A demolition robot's rubber track is kept taut by a front idler wheel, which a cylinder pushes forward through a yoke. Design the yoke's side piece, one for each side of the wheel. Measured from the idler's axle, the yoke's cross plate has its rear face 167 mm back; it is 12.7 thick, 58 high and 96 wide, and the cylinder pushes on its middle. The axle ends 48 from the wheel's middle and takes an M16 bolt. The track frame's wall begins at 58; a slot in it guides a sliding block, 40 square, which the axle's bolt holds against the outside of the side piece. A roller of 65 radius has its centre 251 behind the axle and 75 below it, and the yoke must pass it when drawn back 30. Each side carries up to 10 kN, in mud and grit. The yearly need is 600.

There are 10 mm between axle end and frame wall, so this can only be a flat plate. Stock of 9.53 mm leaves 0.47 to slide in. I laser-cut it from S355 and weld it to the end of the cross plate, flush with that plate's rear face and as high, 58 mm. Drawn right back, its lower corner passes the roller with about 7 mm to spare, so it can't grow much deeper.

The axle's bolt has a plain hole of 17.5. Beside it the thrust makes 10 kN / ((58 - 17.5) x 9.53) = 26 MPa. The weakest section is at the weld, because the cylinder's 20 kN bend the cross plate. Rigid corners would take 20 kN x 105.5 / 8 = 264 N m; by their stiffness, the side pieces, clamped at the axle, take 36% of that, or 94 N m each. That is 94,000 / (58 x 9.53² / 6) = 107 MPa, and with 18 from the thrust 125 MPa, against a yield of 355. The plate runs on 38 mm past the axle, and its two front corners are rounded to 25. There is no bend and no machining; the plate is painted after welding.

The part in FreeCAD (millimetres):

```python
"""Yoke arm."""

import FreeCAD as App
import Part
from FreeCAD import Vector

T10 = 9.53
CLEAR = {3: 3.4, 4: 4.5, 6: 6.6, 8: 9, 10: 11, 12: 13.5, 16: 17.5, 20: 22}
IDLER_X = 511
YOKE_X = 344
YOKE_H = 58


def round_end(shape, x, radius):
    """Round the two corners of the plan at x."""
    edges = [e for e in shape.Edges
             if abs(e.CenterOfMass.x - x) < 0.001 and abs(e.CenterOfMass.y) < 0.001]
    return shape.makeFillet(radius, edges)


arm = Part.makeBox(38 - (YOKE_X - IDLER_X), T10, YOKE_H,
                   Vector(YOKE_X - IDLER_X, -T10 / 2, -YOKE_H / 2))
arm = round_end(arm, 38, 25)
arm = round_end(arm, YOKE_X - IDLER_X, 3)
arm = arm.cut(Part.makeCylinder(CLEAR[16] / 2, T10 + 2, Vector(0, -T10 / 2 - 1, 0), Vector(0, 1, 0)))

result = arm
Part.show(result)
```
